- First reduction of an electric wheel drive, in oil: 88 teeth, driven by a 13-tooth pinion of normal module 1.25, right-hand helix 9.5°, profile shift +0.3, at 64 mm centres.
- Shaft: 24.04 mm seat with an 8 mm key, M20 x 1 nut above, 32 mm across.
- Below: a bearing's inner ring is the axial datum, z = 0. A retainer plate, 78 mm across with a 48 mm bore, reaches z = 0.75.
- Four M4 countersunk screws hold that plate on a 64 mm circle, at 60°, 120°, 240° and 300°. They are tightened with the gear already on the shaft.
- Housing wall at radius 59; lid face at z = 22.75, with a 44 mm opening round the shaft.
- Torque: 54 N m rated, 108 N m when the brake grips, both directions.
- Yearly need: 400.

Centre distance and the pinion's plus shift fix the teeth: the gear takes a left-hand helix and a shift of -0.3, so the pair still meets at 64 mm. The outside is 113.3 mm, 2.4 mm inside the wall.

The toothed disc is 18 mm wide. A 40 mm hub stands out 2 mm below, which lifts the teeth 1.25 mm clear of the retainer, and 6 mm above, where it passes into the lid's opening and meets the nut. The teeth end 2.75 mm under the lid.

Four 12 mm holes lie over the retainer's screws, so a driver reaches them. A puller can't hook through them, as the retainer lies only 1.25 mm below: the shaft is lifted out with the gear on it, and the puller then grips under the rim, outside the retainer.

The torque reverses, and a key alone would hammer. The 24 mm bore is therefore pressed on 0.04 mm tight; friction is estimated at 2.5 times the brake's torque, and the keyway stands by. 16MnCr5 is hobbed soft, case hardened for the flanks, then ground in the bore to restore the fit.

The part in CadQuery (millimetres):

```python
"""Helical gear. z = 0 is the underside of the teeth, 2 mm above the bearing's inner ring."""

from math import acos, atan, cos, degrees, pi, radians, sin, tan
import cadquery as cq


def polar(radius, angle):
    return radius * cos(radians(angle)), radius * sin(radians(angle))


KEY_DEPTH = {6: (6, 3.5, 2.8), 8: (7, 4, 3.3), 10: (8, 5, 3.3)}  # DIN 6885, by width: height, in the shaft, in the hub
LEAD = 0.5
PRESSURE_ANGLE = 20
LAY_X = 64  # motor axis to this gear's axis
HELICAL_M, MOTOR_TEETH, GEAR_TEETH, HELICAL_BACKLASH = 1.25, 13, 88, 0.12
SHIFT = 0.3  # profile shift, plus on the motor's pinion and minus on the gear
HELIX = degrees(acos(HELICAL_M * (MOTOR_TEETH + GEAR_TEETH) / 2 / LAY_X))
GEAR_W = 18
GEAR_HUB = 2
GEAR_NOSE = 6
GEAR_HUB_D = 40
GEAR_BORE = 24
GEAR_HOLE_D = 12  # over the retainer's screws, for the driver
RETAINER_SCREWS = [polar(32, angle) for angle in (60, -60, 120, -120)]
GEAR_KEY = (8, 22)


def pitch_d(module, teeth, helix=0):
    return module * teeth / cos(radians(helix))


def twist(module, teeth, helix, height):
    return degrees(height * tan(radians(helix)) * 2 / pitch_d(module, teeth, helix))


def gear_outline(module, teeth, backlash, helix=0, shift=0):
    """Involute teeth, the first on +x."""
    pitch_r = pitch_d(module, teeth, helix) / 2
    alpha = atan(tan(radians(PRESSURE_ANGLE)) / cos(radians(helix)))
    root, tip, base = pitch_r - (1.25 - shift) * module, pitch_r + (1 + shift) * module, pitch_r * cos(alpha)
    mid = root + 0.4 * (tip - root)

    def flank(radius, middle, side):
        here = acos(base / radius)
        half = (pi / 2 + 2 * shift * tan(radians(PRESSURE_ANGLE))) / teeth - backlash / 2 / pitch_r + tan(alpha) - alpha - tan(here) + here
        return polar(radius, middle + side * degrees(half))

    path = cq.Workplane("XY").moveTo(*flank(root, -360 / teeth, 1))
    for middle in (k * 360 / teeth for k in range(teeth)):
        path = (
            path.threePointArc(polar(root, middle - 180 / teeth), flank(root, middle, -1))
            .threePointArc(flank(mid, middle, -1), flank(tip, middle, -1))
            .threePointArc(polar(tip, middle), flank(tip, middle, 1))
            .threePointArc(flank(mid, middle, 1), flank(root, middle, 1))
        )
    return path.close()


GEAR_LENGTH = GEAR_HUB + GEAR_W + GEAR_NOSE

hub = (
    cq.Workplane("XY", origin=(0, 0, -GEAR_HUB))
    .circle(GEAR_HUB_D / 2)
    .circle(GEAR_BORE / 2)
    .extrude(GEAR_LENGTH)
    .faces(">Z").edges().chamfer(LEAD)
    .faces("<Z").edges(cq.selectors.RadiusNthSelector(0)).chamfer(LEAD)
)
# The slot in the hub, on its +x side
keyway = (
    cq.Workplane("XY", origin=(0, 0, -GEAR_HUB))
    .rect(GEAR_BORE / 2 + KEY_DEPTH[GEAR_KEY[0]][2], GEAR_KEY[0], centered=(False, True))
    .extrude(GEAR_LENGTH)
)

gear = (
    gear_outline(HELICAL_M, GEAR_TEETH, HELICAL_BACKLASH, -HELIX, -SHIFT)
    .twistExtrude(GEAR_W, twist(HELICAL_M, GEAR_TEETH, -HELIX, GEAR_W))
    .cut(cq.Workplane("XY").circle(GEAR_HUB_D / 2 - 1).extrude(GEAR_W))
    .cut(cq.Workplane("XY").pushPoints(RETAINER_SCREWS).circle(GEAR_HOLE_D / 2).extrude(GEAR_W))
    .union(hub.cut(keyway))
)

result = gear
```
